A camera has to hang out ahead of a robot's mast. The arm that carries it lies against the sides of two uprights and is clamped to each by an M5 bolt; taking the rear bolt as datum, the front one is 103 mm ahead. The camera head, 0.2 kg with its servo, has its tilt axis 422 mm ahead and is attached by two M4 bolts, 349 and 364 mm ahead. Users want to shift the camera forwards and back over a range of 70 mm without drilling, and to tie its leads along the arm. The picture must not sag noticeably. One a year, for indoor use.

A flat bar on edge is stiff where the camera's weight acts and lies flush against the uprights. I laser cut it from 6 mm aluminium 6061-T6, 15 mm high and 470 mm long.

Four slots of 90 x 5.5 mm follow each other at 99 mm. Both clamping bolts run in slots, so the boom slides about 80 mm, and the free slots lighten it. Webs of 9 mm between them keep the upper and lower edges together.

The head's tilt axis lies 319 mm beyond the front bolt. The 2 N head bends a slotted section of 1,600 mm⁴ by 0.2 mm, which the picture doesn't show. Sideways the bar is much softer, so the camera sways briefly after a sharp turn.

Two 4.5 mm holes at the front take the head. The boom is anodised black.

CAD program (build123d, mm):

```python
"""Boom. x runs forward, with x = 0 lying 77 mm ahead of the rear bolt; y is up."""

from build123d import *

CLEAR = {3: 3.4, 4: 4.5, 5: 5.5, 6: 6.6}
SLOT_W = 5.5
BOOM_X = -175
BOOM_L = 470
BOOM_H = 15
BOOM_T = 6
BOOM_SLOT, BOOM_SLOT_PITCH, BOOM_SLOT_X = 90, 99, -79
HEAD_BOLTS = (272, 287)


def holes(d, places):
    """Through holes along z."""
    with Locations(*places):
        Hole(d / 2)


with BuildPart() as part:
    with BuildSketch():
        with Locations((BOOM_X + BOOM_L / 2, 0)):
            RectangleRounded(BOOM_L, BOOM_H, 1.5)
        with Locations(*[(BOOM_SLOT_X + k * BOOM_SLOT_PITCH, 0) for k in range(4)]):
            SlotOverall(BOOM_SLOT, SLOT_W, mode=Mode.SUBTRACT)
    extrude(amount=BOOM_T)
    holes(CLEAR[4], [(x, 0) for x in HEAD_BOLTS])

result = part.part
```
